- Moving table of a small pneumatic slide with 10 mm stroke; 500 a year.
- Datum: rear end, centre plane, top face.
- It straddles a fixed rail 13 mm wide, whose top is 4.5 mm down. Two rows of ten 3 mm balls at 4 mm pitch run 6.7 mm down and 7.25 mm off centre, in cages 1.2 mm thick.
- End plates sit 65.5 mm apart. Each has two M3 screws at ±10.5 mm, 4.6 mm down, and two 2.5 mm dowels at ±6.3 mm, 2.1 mm down.
- The rail's M4 screws, with 7 mm heads, lie 19, 29, 43 and 53 mm from the rear. They are tightened through the table, which can be run 10 mm either way.
- Accessories need M4 threads at 9, 19 and 59 mm, with a 7 mm centring sleeve at 19.
- The housing channel is 28.8 mm wide and 9 mm deep.
- Worst load, at rest: 1,000 N lengthwise, 10 N m pitch, 6 N m yaw.

The balls decide the material. Pitch and yaw together put about 160 N on an end ball, so the raceways must be hard. I mill the table from 420 stainless, induction harden only the raceways, then grind them and the top face.

The section is an inverted U, 28 mm wide and 8.6 mm high. Its legs stand 16 mm apart, leaving 1.5 mm each side of the rail for the cages. The 4.2 mm web clears the rail by 0.3 mm. Each raceway is a gothic arch with 1.65 mm flanks, so a ball bears at 45° and the two rows together carry load up, down and sideways. A cone at the rear end lets the balls roll in.

Two 8 mm access holes at 29 and 43 mm serve all four rail screws: two directly, the outer two after a 10 mm shift. The end dowels are pressed into the web and locate the plates, leaving the M3 screws to clamp.

The part in FreeCAD (millimetres):

```python
"""Cross table. X runs forward and Z up; the table's rear end lies at X = 28, its centre plane at Y = 0 and its top face at Z = 27."""

import math
import FreeCAD as App
import Part
from FreeCAD import Vector

PITCH = {2: 0.4, 2.5: 0.45, 3: 0.5, 4: 0.7, 5: 0.8, 8: 1}  # ISO metric; M8 is fine
DRILL_POINT = 140
RUNOUT = 2.5  # pitches of core hole under a blind thread
EDGE, RING_EDGE = 0.3, 0.2  # broken edges and lead-ins
RECESS_D, RECESS_DEPTH = 7, 1.6
SMALL_DOWEL_D = 2.5
DOWEL_DEPTH, DOWEL_PRESS = 4.6, 0.02
HEIGHT = 27
COVER_L, HOUSING_BASE_L = 25, 55  # a housing is its stroke longer
YOKE_GAP = 3.5
TABLE_W, TABLE_Z, TABLE_WEB_Z, TABLE_CHAMFER = 28, 18.4, 22.8, 1.2
TABLE_X = 28
RAIL_W = 13
BALL_D = 3
BALL_Z = 20.3
CAGE_GAP = 1.5
BALL_Y = (RAIL_W + CAGE_GAP) / 2
BALL_ROWS = [(side * BALL_Y, BALL_Z) for side in (-1, 1)]
TABLE_INSIDE = RAIL_W / 2 + CAGE_GAP
RACE_R, RACE_ANGLE = 0.55 * BALL_D, 45
RACE_LEAD_D, RACE_LEAD_ANGLE = 3.7, 60  # a cone where the balls roll in: the table's rear end
END_SCREWS = [(side * 10.5, 22.4) for side in (-1, 1)]
END_DOWELS = [(side * 6.3, (TABLE_WEB_Z + HEIGHT) / 2) for side in (-1, 1)]
END_THREAD = 6.2
ACCESS_D = 8

STROKE = 10
TABLE_ACCESS = (57, 71)
TABLE_THREADS = (37, 47, 87)
TABLE_RECESSES = (47,)
WAYS = {"+X": Vector(1, 0, 0), "-X": Vector(-1, 0, 0), "+Z": Vector(0, 0, 1)}


def core(d):
    return round(d - PITCH[d], 2)


def point_l(d):
    return d / 2 / math.tan(math.radians(DRILL_POINT / 2))


def bore(at, way, d, depth, lead=0):
    """A flat-bottomed or through hole, with a lead-in; way points out of the face."""
    tools = [Part.makeCylinder(d / 2, depth, at, -way)]
    if lead:
        tools.append(Part.makeCone(d / 2 + lead, d / 2, lead, at, -way))
    return tools


def drill(at, way, d, depth, lead=0):
    """A blind hole that ends in the drill's point."""
    return bore(at, way, d, depth, lead) + [Part.makeCone(d / 2, 0, point_l(d), at - way * depth, -way)]


def tap(at, way, d, depth):
    """A blind thread with its core hole."""
    return drill(at, way, core(d), depth + RUNOUT * PITCH[d]) + bore(at, way, d, depth)


def recess(at, way):
    return bore(at, way, RECESS_D, RECESS_DEPTH, EDGE)


def dowel_hole(at, way, d):
    return drill(at, way, d, DOWEL_DEPTH, RING_EDGE)


def table_outline():
    half, low, c = TABLE_W / 2, TABLE_Z, TABLE_CHAMFER
    points = [
        (-half + c, low),
        (half - c, low),
        (half, low + c),
        (half, HEIGHT),
        (-half, HEIGHT),
        (-half, low + c),
    ]
    points.append(points[0])
    return Part.Face(Part.makePolygon([Vector(TABLE_X, y, z) for y, z in points]))


def flank_centre(toward, up):
    """The centre of a flank from its ball's centre, in (Y, Z): toward is the raceway's side of the ball, up is 1 for the upper flank."""
    offset, angle = RACE_R - BALL_D / 2, math.radians(RACE_ANGLE)
    return -toward * offset * math.cos(angle), -up * offset * math.sin(angle)


def raceway(side):
    """A gothic arch, outside the ball row on that side."""
    arcs = []
    for up in (1, -1):
        dy, dz = flank_centre(side, up)
        y = side * BALL_Y + dy
        reach = up * math.sqrt(RACE_R**2 - dz**2)
        arcs.append(
            Part.Arc(
                Vector(TABLE_X, y - reach, BALL_Z),
                Vector(TABLE_X, y, BALL_Z + dz + up * RACE_R),
                Vector(TABLE_X, y + reach, BALL_Z),
            ).toShape()
        )
    return Part.Face(Part.Wire(arcs))


def race_lead(at, way):
    """The lead-in of a raceway in an end face."""
    r = RACE_LEAD_D / 2
    return Part.makeCone(r, 0, r / math.tan(math.radians(RACE_LEAD_ANGLE / 2)), at, -way)


yoke_x = COVER_L + HOUSING_BASE_L + STROKE + YOKE_GAP
length = yoke_x - TABLE_X

table = table_outline().extrude(Vector(length, 0, 0))
top_edges = [e for e in table.Edges if e.BoundBox.ZMin > HEIGHT - 0.01]
table = table.makeChamfer(EDGE, top_edges)

tools = [
    Part.makeBox(length, 2 * TABLE_INSIDE, TABLE_WEB_Z - TABLE_Z, Vector(TABLE_X, -TABLE_INSIDE, TABLE_Z))
]
tools += [raceway(side).extrude(Vector(length, 0, 0)) for side in (-1, 1)]
tools += [race_lead(Vector(TABLE_X, y, z), WAYS["-X"]) for y, z in BALL_ROWS]
for d, places in ((ACCESS_D, TABLE_ACCESS), (4, TABLE_THREADS)):
    for x in places:
        tools += bore(Vector(x, 0, HEIGHT), WAYS["+Z"], d, HEIGHT - TABLE_WEB_Z)
for x in TABLE_RECESSES:
    tools += recess(Vector(x, 0, HEIGHT), WAYS["+Z"])
for way, x in (("-X", TABLE_X), ("+X", yoke_x)):
    for y, z in END_SCREWS:
        tools += tap(Vector(x, y, z), WAYS[way], 3, END_THREAD)
    for y, z in END_DOWELS:
        tools += dowel_hole(Vector(x, y, z), WAYS[way], SMALL_DOWEL_D - DOWEL_PRESS)

for tool in tools:
    table = table.cut(tool)

result = table.removeSplitter()
Part.show(result)
```
